This piece carries a syringe dispenser beside a robot's wrist and closes the lower end of its motor. Datum: top face, on the barrel's axis; X points to the robot.

- Robot flange ISO 9409-1-50-4-M6 lies on top at X 76. Its screws enter from below; a 6 mm dowel sits at X 101, and a 31.5 mm ring centres the two.
- The 42 mm square stator stands on top, held by four M3 on a 31 mm square. Its windings reach 2.7 mm down, within an octagon 36.6 mm across flats.
- A 25.98 mm bearing carrier drops in to 8 mm deep; its 22 mm spigot leaves below.
- The barrel's flange seats 10 mm below the top.
- Two clamps lie on faces at Y ±21.15, with M3 screws at X ±9, 5 mm down. Their 2 mm pins, at (11.2, −16.3) and (−11.2, 16.3), rise to 7.6 mm below the top.
- Loads: 400 N down through the clamps, balanced by 400 N up through the stator's four M3 screws, so that the arm carries none of it; a 100 N knock from any side, 221 mm up.
- 300 a year.

The knock settles the section: 100 N × 226 mm to mid-thickness is 22.6 N m. A 28 × 10 mm arm sees 48 MPa in bending, and about 60 MPa at its root, where the winding pocket thins it. 6061-T6 yields near 275 MPa. At 300 a year I mill it from plate and anodise it.

The arm runs into the round 63 mm pad through 20 mm blends. Counterbores 6 mm deep sink the M6 heads flush and leave 4 mm of metal under them.

An octagonal pocket, 37.2 mm across flats and 3 mm deep, clears the windings. Below it, a 26 mm seat ends in a 2 mm ledge with a 22.2 mm hole: the carrier rests on the ledge and its spigot passes through. The carrier is bonded, so the seat needs no press fit.

The holes for the tie screws are tapped 6 mm deep, and those for the clamp screws 7 mm. Two blind holes of 2.6 mm let the clamps' pins rise into the underside.

The model, in CadQuery:

```python
"""Bracket."""

import math

import cadquery as cq

COLUMN = 42.3
LEAD_IN = 0.4  # chamfer of bores and seats
PITCH = {2.5: 0.45, 3: 0.5, 4: 0.7}  # ISO 261 coarse threads
DRILL_PAST = 1.2  # a tap drill goes this much deeper than its thread
TIE_PITCH = 31
TIES = [(x * TIE_PITCH / 2, y * TIE_PITCH / 2) for x, y in ((1, 1), (-1, 1), (-1, -1), (1, -1))]
POLES = 8
COIL_ROOM, COIL_ROOM_R = 37.2, 3  # octagonal room for the end windings
BRACKET_T, ARM_W, ARM_BLEND, ARM_ROOT = 10, 28, 20, 1.6
PAD_X, PAD_D, PAD_BORE, PAD_CHAMFER = 76, 63, 31.5, 1  # the H7 bore takes the centring ring, which is fitted with the flange's dowel and screws
PAD_CIRCLE, PAD_HOLE, PAD_SINK_D, PAD_SINK = 50, 6.6, 10.5, 6
DOWEL_D, DOWEL_DEPTH = 6, 6  # H7
LOWER_COIL_ROOM = 3
NOSE_SEAT_D, NOSE_SEAT_Z, NOSE_HOLE = 26, -8, 22.2
TIE_THREAD = 6
STOP_AT = (11.2, -16.3)
STOP_HOLE = 2.6
STOP_HOLE_DEPTH = 2.7
JAW_SCREW_PITCH, JAW_SCREW_Z, JAW_THREAD = 18, -5, 7
JAW_SCREW_X = (-JAW_SCREW_PITCH / 2, JAW_SCREW_PITCH / 2)


def coil_room(depth):
    corner_r = COIL_ROOM / 2 / math.cos(math.pi / POLES)
    angles = [(2 * i + 1) * math.pi / POLES for i in range(POLES)]
    return (
        cq.Workplane("XY")
        .polyline([(corner_r * math.cos(a), corner_r * math.sin(a)) for a in angles])
        .close()
        .extrude(-depth)
        .edges("|Z")
        .fillet(COIL_ROOM_R)
    )


def tapped_hole(body, plane, points, d, depth):
    """A blind thread with its chamfer and the tap drill's run-on, at the given points of the plane."""
    return (
        body.copyWorkplane(cq.Workplane(plane))
        .pushPoints(points)
        .cskHole(d, d + 0.4, 90, depth)
        .pushPoints(points)
        .hole(d - PITCH[d], depth + DRILL_PAST)
    )


def seat(body, position, d, depth):
    """A bore with its lead-in, down from the given position."""
    return (
        body.copyWorkplane(cq.Workplane("XY", origin=position))
        .pushPoints([(0, 0)])
        .cskHole(d, d + 2 * LEAD_IN, 90, depth)
    )


def bracket_blank(root=ARM_ROOT):
    c, w = COLUMN / 2, ARM_W / 2
    return (
        cq.Workplane("XY")
        .polyline([
            (PAD_X, w), (c, w), (w, c), (-w, c), (-c, w),
            (-c, -w), (-w, -c), (w, -c), (c, -w), (PAD_X, -w),
        ])
        .close()
        .extrude(-BRACKET_T)
        .union(cq.Workplane("XY", origin=(PAD_X, 0, 0)).circle(PAD_D / 2).extrude(-BRACKET_T))
        .edges("|Z")
        .filter(lambda e: COLUMN < e.Center().x < PAD_X)
        .fillet(ARM_BLEND)
        .edges("|Z")
        .filter(lambda e: c - 1 < e.Center().x < c + 1)
        .fillet(root)
    )


# The motor's lower end bell
bracket = bracket_blank().cut(coil_room(LOWER_COIL_ROOM))
bracket = seat(bracket, (0, 0, -LOWER_COIL_ROOM), NOSE_SEAT_D, -NOSE_SEAT_Z - LOWER_COIL_ROOM)
bracket = bracket.copyWorkplane(cq.Workplane("XY")).pushPoints([(0, 0)]).hole(NOSE_HOLE)
bracket = tapped_hole(bracket, cq.Plane.named("XY"), TIES, 3, TIE_THREAD)

# Threads for both jaws
for side in (-1, 1):
    jaw_face = cq.Plane(origin=(0, side * COLUMN / 2, JAW_SCREW_Z), xDir=(1, 0, 0), normal=(0, side, 0))
    bracket = tapped_hole(bracket, jaw_face, [(x, 0) for x in JAW_SCREW_X], 3, JAW_THREAD)

# Room for the jaws' stop pins
bracket = bracket.cut(
    cq.Workplane("XY", origin=(0, 0, -BRACKET_T))
    .pushPoints([(side * STOP_AT[0], side * STOP_AT[1]) for side in (-1, 1)])
    .circle(STOP_HOLE / 2)
    .extrude(STOP_HOLE_DEPTH)
)

# ISO 9409-1-50-4-M6: the screws go in from below, the robot's flange lies on top
pad_bottom = cq.Plane(origin=(PAD_X, 0, -BRACKET_T), xDir=(1, 0, 0), normal=(0, 0, -1))
bracket = (
    bracket.copyWorkplane(cq.Workplane(pad_bottom))
    .pushPoints([(0, 0)])
    .cskHole(PAD_BORE, PAD_BORE + 2 * PAD_CHAMFER, 90)
    .polarArray(PAD_CIRCLE / 2, 45, 360, 4)
    .cboreHole(PAD_HOLE, PAD_SINK_D, PAD_SINK)
)
bracket = seat(bracket, (PAD_X, 0, 0), PAD_BORE, BRACKET_T / 2)
bracket = seat(bracket, (PAD_X + PAD_CIRCLE / 2, 0, 0), DOWEL_D, DOWEL_DEPTH)

result = bracket
```
